Please design the sheet from which a servo motor's stator stack is built, 116 mm long. The motor has six poles and runs at 4,000 rpm, so the field alternates at 200 Hz. It needs 18 slots; each holds 45 turns of 0.6 mm wire, 15.4 mm² over the enamel, behind 0.25 mm insulation.

All sizes are from the axis. The rotor is 39.2 in diameter and wants 0.4 of gap; its magnets put about 0.8 T into it, 1.6 mWb a pole. The aluminium housing is bored to 70 ±0.015 and must grip the stack up to 120 °C. Inside that bore, four 3 mm tie rods run on a 65 circle at 40, 140, 220 and 320°. A 2 mm pin at 280° reaches in to a radius of 32.5 and sets the stack's angle. At 1,200 motors a year, the number of sheets follows from your thickness.

At 200 Hz the sheet must be thin to limit eddy currents. I take 0.5 mm electrical steel M400-50A, 232 to a stack. That is 278,400 a year, which pays for a progressive die.

The bore is 40. Teeth are parallel, 3.5 wide: 0.8 T over a pitch of 6.98 becomes 0.8 × 6.98 / 3.5 = 1.6 T in the tooth. The slots are round at the bottom and end at radius 29. The ring behind them is 6 deep, but 3.5 beside a rod's notch, where half a pole's flux peaks at 0.8 mWb / (3.5 × 116 mm²) = 2.0 T, close to saturation. Slot mouths are 2 wide, enough for single wires.

Outside it is 70.1, tight in the housing by 0.1, since aluminium outgrows steel by 0.08 at 120 °C. The stack is ground to this size as a whole, +0.019/0. In the widest bore it is then still tight by 70.1 − 70.015 = 0.085, which leaves 0.005 at 120 °C. The program shows the sheet as ground; the die must cut it at 70.3, to leave stock for grinding.

Notches 3.6 wide let the tie rods by, and a 2.1 slot takes the pin. All five stand behind teeth.

The part in FreeCAD (millimetres):

```python
"""Stator lamination."""

import math
import FreeCAD as App
import Part
from FreeCAD import Vector

BODY_D = 77
PIN_ANGLE = 280
PIN_SLOT_W = 2.1
PIN_SLOT_R = 32.9
ROD_CIRCLE = 65
ROD_NOTCH_W = 3.6
ROD_ANGLES = (40, 140, 220, 320)  # each behind a stator tooth
STATOR_D, STATOR_BORE = 70, 40
SHRINK = 0.1  # on the diameter, after grinding; a housing bored to 70 ±0.015 still grips at 120 °C
SHEET_T = 0.5
SLOTS = 18
SLOT_PITCH = 360 / SLOTS
TOOTH_W, SLOT_MOUTH, SLOT_TOP_R, SLOT_CENTRE_R = 3.5, 2, 20.8, 26.2
SLOT_R = SLOT_CENTRE_R * math.sin(math.radians(SLOT_PITCH / 2)) - TOOTH_W / 2


def turned(shape, angle):
    return shape.rotated(Vector(0, 0, 0), Vector(0, 0, 1), angle)


def disc(diameter):
    return Part.Face(Part.Wire(Part.makeCircle(diameter / 2)))


def notch(radius, width, angle):
    """Open to the outside, with a round end centred at the given radius."""
    r, outside = width / 2, BODY_D / 2
    sides = Part.makePolygon([
        Vector(radius, -r, 0),
        Vector(outside, -r, 0),
        Vector(outside, r, 0),
        Vector(radius, r, 0),
    ])
    end = Part.Arc(Vector(radius, r, 0), Vector(radius - r, 0, 0), Vector(radius, -r, 0)).toShape()
    return turned(Part.Face(Part.Wire(sides.Edges + [end])), angle)


def pin_slot():
    """Open to the outside, for a pin in the housing's wall."""
    return notch(PIN_SLOT_R, PIN_SLOT_W, PIN_ANGLE)


def slot_shape(inset, top):
    """A slot along +x between parallel teeth: round at the bottom, cut off at x = top."""
    r, lean = SLOT_R - inset, math.radians(SLOT_PITCH / 2)
    x, y = SLOT_CENTRE_R - r * math.sin(lean), r * math.cos(lean)
    half = y - (x - top) * math.tan(lean)
    sides = Part.makePolygon([
        Vector(x, y, 0),
        Vector(top, half, 0),
        Vector(top, -half, 0),
        Vector(x, -y, 0),
    ])
    bottom = Part.Arc(Vector(x, -y, 0), Vector(SLOT_CENTRE_R + r, 0, 0), Vector(x, y, 0)).toShape()
    return Part.Face(Part.Wire(sides.Edges + [bottom]))


def stator_sheet():
    slot = slot_shape(0, SLOT_TOP_R)
    mouth = Part.makePlane(
        SLOT_MOUTH, SLOT_MOUTH, Vector(STATOR_BORE / 2 - SLOT_MOUTH / 2, -SLOT_MOUTH / 2, 0)
    )
    cuts = [disc(STATOR_BORE)]
    for i in range(SLOTS):
        angle = (i + 0.5) * SLOT_PITCH
        cuts += [turned(slot, angle), turned(mouth, angle)]
    for angle in ROD_ANGLES:
        cuts.append(notch(ROD_CIRCLE / 2, ROD_NOTCH_W, angle))
    cuts.append(pin_slot())
    return disc(STATOR_D + SHRINK).cut(cuts).Faces[0]


lamination = stator_sheet().extrude(Vector(0, 0, SHEET_T)).removeSplitter()

result = lamination
Part.show(result)
```
